- Keeps dust out round the front door of an electrical cabinet, indoors and dry.
- The door is 534 mm wide and 979 high. A folded rim, 1.5 mm thick, runs along its edge and faces the frame.
- Shut, the rim stands 3 mm in front of the frame's flat face. That face reaches at least 20 mm inward from the line of the door's edge.
- The door turns on an upright axis at its left, 8 mm in from the door's edge and 22 mm in front of the frame's face.
- Its two hinges stand on the frame's face and reach 14 mm in from the door's edge. For each, the left rim has a notch 43 mm high and 24 mm deep.
- Shut, the inside of the door's sheet lies 28.5 mm in front of the frame's face.
- A hand latch pulls the door shut, so the closing force must stay small.
- 20 a year.

The rim leaves a 3 mm gap, so I take soft foam 4.5 mm thick, which is squeezed by a third. That seals without fighting the latch.

The left side has no foam. The rim there lies 8 mm beside and 19 mm behind the axis, a radius of 20.6 mm. As the door opens, it would swing to within 1.4 mm of the frame and drag on any foam. Foam on the other three sides alone would miss the brief: a gap 3 mm wide and 979 high would let dust in, about a third of the way round the door, and at the two hinge notches it would be 27 mm wide.

So the seal has a second piece, a brush strip 30 mm high and 976 long. It stands upright on the inside of the door's sheet, from the bottom rim to the top one. Its bristles stand 15 to 19 mm in from the door's left edge, where they pass the hinges unbroken, 1 mm clear of them. They press 1.5 mm against the frame, and swing away from it as the door opens. So near the axis, they hardly load the latch.

The brush's foot is 10 mm wide, to give the adhesive a hold, and stops 1.5 mm short of each rim, clear of its bend. It is stuck on last, with the door hung and open, so that the bristles needn't be pushed past the hinges.

The foam starts 20 mm in from the same edge, 1 mm past the bristles. As the door opens, the left rim comes round 5.2 mm from the frame there, and clears the free foam by 0.7 mm. At 15 mm in, it would pass only 2.6 mm from the frame and push the foam's ends off. As the door shuts, the bristles' tips drag behind and lean inward, over this 1 mm and against the ends of the foam, so the corners are closed too.

The foam on the other three sides forms one piece, with no joints at the corners. It is 10 mm wide to give the adhesive a hold. Its outer edge follows the door's edge, where the rim bears, so it must be stuck on accurately.

Laser cutting the foam from self-adhesive sheet suits 20 a year, as it needs no die. The brush strip is bought by the metre with a self-adhesive foot, and cut to length. The program therefore draws it as a part of its own, "brush", and gives the foam alone as its result.

The part in build123d (millimetres):

```python
"""Front seal."""

from build123d import *

CUT = Mode.SUBTRACT


def pair(half, middle=0):
    return middle - half, middle + half


FRONT_DOOR_X = (2, 536)
FRONT_DOOR_Z = (72, 1051)
FRONT_DOOR_W, FRONT_DOOR_H = FRONT_DOOR_X[1] - FRONT_DOOR_X[0], FRONT_DOOR_Z[1] - FRONT_DOOR_Z[0]
SEAL_T = 4.5
SEAL_W = 10
FRONT_HINGE_X = 10
SHEET_T, SHEET_OUT = 1.5, 28.5  # the door's sheet, and how far its inside lies in front of the frame
BRUSH_H, BRUSH_IN, BRUSH_W, FOOT_W, FOOT_T = 30, 15, 4, 10, 1.5  # the bristles start this far in from the door's left edge


def block(xs, ys, zs, mode=Mode.ADD):
    with Locations((sum(xs) / 2, sum(ys) / 2, sum(zs) / 2)):
        Box(abs(xs[1] - xs[0]), abs(ys[1] - ys[0]), abs(zs[1] - zs[0]), mode=mode)


def outline(points, plane=Plane.XY):
    """A polygon; a third number rounds that corner."""
    with BuildSketch(plane) as sketch:
        corners = [point[:2] for point in points]
        area = sum(a[0] * b[1] - a[1] * b[0] for a, b in zip(corners, corners[1:] + corners[:1]))
        Polygon(*(corners if area > 0 else corners[::-1]), align=None)
        for u, v, radius in (point for point in points if len(point) > 2):
            fillet(sketch.vertices().sort_by_distance((u, v, 0))[0], radius)
    return sketch.sketch


def prism(points, span, plane=Plane.XY, mode=Mode.ADD):
    extrude(outline(points, plane.offset(span[0])), span[1] - span[0], dir=plane.z_dir, mode=mode)


def rectangle(us, vs, radius=None):
    return [(u, v, radius) if radius else (u, v) for u, v in ((us[0], vs[0]), (us[1], vs[0]), (us[1], vs[1]), (us[0], vs[1]))]


def seal_frame(width, height):
    prism(rectangle(pair(width / 2), pair(height / 2), 1), (0, SEAL_T))
    prism(rectangle(pair(width / 2 - SEAL_W), pair(height / 2 - SEAL_W), 1), (0, SEAL_T), mode=CUT)


with BuildPart() as seal:
    seal_frame(FRONT_DOOR_W, FRONT_DOOR_H)
    block((-FRONT_DOOR_W, 2 * FRONT_HINGE_X - FRONT_DOOR_W / 2), pair(FRONT_DOOR_H), (0, SEAL_T), CUT)  # the brush strip seals the hinges' side
with BuildPart() as brush:  # the second piece, where it stands on the door's sheet, with its bristles unbent
    left, sheet, end = BRUSH_IN - FRONT_DOOR_W / 2, SEAL_T - SHEET_OUT, FRONT_DOOR_H / 2 - SHEET_T
    block((left, left + FOOT_W), pair(end - 1.5), (sheet, sheet + FOOT_T))  # clear of the rims' bends
    block((left, left + BRUSH_W), pair(end), (sheet + FOOT_T, sheet + BRUSH_H))

result = seal.part
```
